- Job: a rub strip under the side rail of a small tug's deck, over the rear wheel. It covers the rail's open slot, so that straps and dirt carried up by the tyre don't catch in it, and it takes the knocks.
- Rail: flat underside 30 mm wide, with a slot 8.2 mm wide along its middle. M6 slot nuts can sit anywhere in it.
- Tyre: 310 mm across. Its axle is the datum along the rail, and its top runs 75 mm under the rail. Keep 40 mm free above it.
- Free length of rail: from 221 mm ahead of the axle to 237 mm behind it.
- Load: knocks from below, and its own weight.
- Indoors, dusty, some splashes.
- 200 a year.

The strip has to reach past the tyre at both ends, so it must be longer than 310 mm. I make it 360, which fits the free length.

A 20 mm square bar covers the 8.2 mm slot and bears on 5.9 mm of rail at each side of it. A knock therefore goes straight into the rail and doesn't bend the bar. Under it 55 mm stay free over the tyre, more than the 40 asked.

Stock aluminium bar needs only a saw and a drill; anodising is enough against splashes. Two 6.6 mm holes, 165 mm each side of the middle, take M6 screws from below into the slot nuts. That puts them 15 mm from the ends, so neither end can hang away from the rail.

CAD program (CadQuery, mm):

```python
"""Deck runner. Its +y face lies on the rail, and +z points ahead along it.

z = 0 is the strip's middle, which sits 22 mm behind the axle: the strip reaches 158 mm ahead of the axle and 202 mm behind it.
"""

import cadquery as cq

CLEAR = {3: 3.4, 4: 4.5, 5: 5.5, 6: 6.6, 8: 9, 10: 11}
RUNNER = 20
RUNNER_L = 360
RUNNER_BOLT = 165

runner = cq.Workplane("XY").box(RUNNER, RUNNER, RUNNER_L)
holes = (
    cq.Workplane("XZ")
    .pushPoints([(0, z) for z in (-RUNNER_BOLT, RUNNER_BOLT)])
    .circle(CLEAR[6] / 2)
    .extrude(RUNNER, both=True)
)

result = runner.cut(holes)
```
